Design the cover for a round service opening in the top deck of a test vehicle; the vehicle is also lifted by it. The datum is the deck's top face at the opening's centre. The opening is 140 mm across, in a solid ring of 176 mm outside diameter with six M6 threads on a 158 mm circle, the first at 30°. A pressure regulator below rises to 2 mm under the datum and needs at least 5 mm of air above it. An M10 eye bolt with a 17 mm shank and a 25 mm collar goes in the middle and carries 1,620 N straight up. Other equipment starts 95 mm from the centre. It is used indoors, and one is made a year.

The eye needs depth of thread, but a thick disc would be dead weight on a flying vehicle. So the plate is 5 mm and rises to a cone 26 mm high in the middle. Its top, 40 mm across, seats the collar. A conical hollow beneath reaches 8 mm above the deck, which leaves 10 mm over the regulator and 18 mm of metal for the 17 mm shank.

Everything but the holes is round, so I turn it from 6061-T6. A 139.4 mm spigot, 8 mm long, centres it in the opening. The weakest place is the 5 mm plate at the cone's 100 mm root. With 1,620 N spread round that circle and 29 mm of lever to the screws, it bends at about 36 MPa. Each screw carries 270 N.

The model, in build123d:

```python
"""Hatch. Carries the lifting eye, and stands 10 mm clear of the regulator. That and the isolation valve are screwed out and lifted through its opening."""

import math
from build123d import *

M3, M4, M5, M6, M8, M10 = (3, 0.5), (4, 0.7), (5, 0.8), (6, 1), (8, 1.25), (10, 1.5)
CLEAR = {M3: 3.4, M4: 4.5, M5: 5.5, M6: 6.6, M8: 9, M10: 11}
HATCH_D = 176
HATCH_PCD = 158
HATCH_T = 5
HATCH_SPIGOT = (139.4, 129, 8)
HATCH_BOSS, HATCH_ROOM, EYE_SHANK = (100, 40, 26), (76, 56, 8), 17  # a cone on the hatch and one under it: root, top, height
DOWN = (0, 0, -1)


def bay(angle, u=0, v=0, z=0):
    """A place u outward from the centre, v across and z up, all turned about z by the angle."""
    return Rot(0, 0, angle) * Pos(u, v, z)


def spot(place, x=0, y=0, z=0):
    return tuple((place * Pos(x, y, z)).position)


def aim(at, axis, x=None):
    """The place at a point whose z lies along axis."""
    return Plane(origin=at, x_dir=x, z_dir=axis).location


def tap_drill(thread):
    return round(thread[0] - thread[1], 1)


def drilled(at, along, d, depth, reamed=False):
    """A hole; depth is that of its full diameter."""
    return dict(at=tuple(at), along=tuple(along), d=d, depth=depth, reamed=reamed)


def tapped(at, along, thread, length, depth=None):
    return dict(drilled(at, along, tap_drill(thread), depth or length + 3 * thread[1]), thread=thread, length=length)


def drill_point(d):
    return d / 2 / math.tan(math.radians(59))


def cut_holes(holes):
    """Takes a list of holes out of the part that is being built."""
    tools = []
    for hole in holes:
        r, depth = hole["d"] / 2, hole["depth"]
        wall = [(hole["thread"][0] / 2, -2), (hole["thread"][0] / 2, hole["length"]), (r, hole["length"])] if "thread" in hole else [(r, -2)]
        outline = Wire.make_polygon([(x, 0, z) for x, z in [(0, -2), *wall, (r, depth), (0, depth + drill_point(2 * r))]])
        tools.append(Solid.revolve(Face(outline), 360, Axis.Z).moved(aim(hole["at"], hole["along"])))
    for tool in tools:
        add(tool, mode=Mode.SUBTRACT, clean=False)


def lathe_section(*runs):
    """Half of a round piece, from runs of (diameter, z)."""
    with BuildSketch(Plane.XZ) as half:
        Polygon(*[(d / 2, z) for run in runs for d, z in run], align=None)
    return half.sketch


HATCH_SPOTS = [(k, HATCH_PCD / 2, 0) for k in range(30, 360, 60)]


def plan(place):
    return spot(bay(*place))[:2]


HATCH_ABOVE = [(HATCH_BOSS[1], HATCH_BOSS[2]), (HATCH_BOSS[0], HATCH_T), (HATCH_D - 2, HATCH_T), (HATCH_D, HATCH_T - 1)]
HATCH_BELOW = [(HATCH_SPIGOT[0] - 2, -HATCH_SPIGOT[2]), (HATCH_SPIGOT[0], 1 - HATCH_SPIGOT[2]), (HATCH_SPIGOT[0], 0), (HATCH_D, 0)]
HATCH_INSIDE = [(HATCH_SPIGOT[1], -HATCH_SPIGOT[2]), (HATCH_SPIGOT[1], 0), (HATCH_ROOM[0], 0), (HATCH_ROOM[1], HATCH_ROOM[2])]
HATCH_EYE = tapped((0, 0, HATCH_BOSS[2]), DOWN, M10, EYE_SHANK + 4)
HATCH_HOLES = [drilled((*plan(place), HATCH_T), DOWN, CLEAR[M6], HATCH_T + 1) for place in HATCH_SPOTS]

with BuildPart() as hatch:
    revolve(lathe_section([(0, HATCH_BOSS[2])], HATCH_ABOVE, HATCH_BELOW[::-1], HATCH_INSIDE, [(0, HATCH_ROOM[2])]), Axis.Z)
    cut_holes([HATCH_EYE, *HATCH_HOLES])

result = hatch.part
```
